- One of two lengthwise members that carry a rover's nose, deck and tail. Datum: its front end.
- Blocks: six, each 8 mm wide with a 9.6 mm bore, at 7, 21, 70, 81, 200 and 263 mm. An M3 screw crosses each one sideways, through the rail's axis.
- Front plate: 3 mm thick, with a 9.6 mm hole, round the front end.
- Tail: a hood on one side and an antenna plate on the other, clamped by M3 screws at 318 and 337 mm, in the same direction. A plug of 7.6 mm, 32 mm long, is glued into this end.
- Load: a tug at the antenna's tip bends the tail upward or downward with 4.7 N m, held at the block at 263 mm.
- Weight matters. Outdoors.
- 100 a year.

Blocks that slide on from the end want a straight round bar, and the 9.6 mm bores fit 9.525 mm stock. Solid rod would weigh 69 g. A tube with a 0.9 mm wall weighs 23 g and still takes the plug.

The tug bends the tube at the last block. Its section modulus is 48 mm³, so the stress is 4700/48 = 98 MPa. 7075-T6 yields near 500 MPa. I want that reserve because the rail sticks out where the rover gets knocked, and a thin wall of soft alloy would dent.

The length is 343 mm, 6 mm past the last screw. All eight cross holes are 3.2 mm and lie in one plane, so a single drill jig sets them. They run sideways, through the middle of the section, where upward bending stresses the metal least. After sawing and drilling the rail is anodised.

The model, in CadQuery:

```python
"""Rail."""

import cadquery as cq

CLEAR_M3 = 3.2
SHOCK_X = 65
RAIL_D = 9.525
RAIL_WALL = 0.9
RAIL_FROM = -135
RAIL_TO = 208
BLOCK_X = (-128, -114, -SHOCK_X, -54, SHOCK_X, 128)
HOOD_SCREW_X = (183, 202)


def tube(d, wall, length):
    return cq.Workplane("XY").circle(d / 2).circle(d / 2 - wall).extrude(length)


RAIL_HOLES = [x - RAIL_FROM for x in BLOCK_X + HOOD_SCREW_X]


def make_rail():
    holes = (
        cq.Workplane("XZ")
        .pushPoints([(0, z) for z in RAIL_HOLES])
        .circle(CLEAR_M3 / 2)
        .extrude(RAIL_D, both=True)
    )
    return tube(RAIL_D, RAIL_WALL, RAIL_TO - RAIL_FROM).cut(holes)


result = make_rail()
```
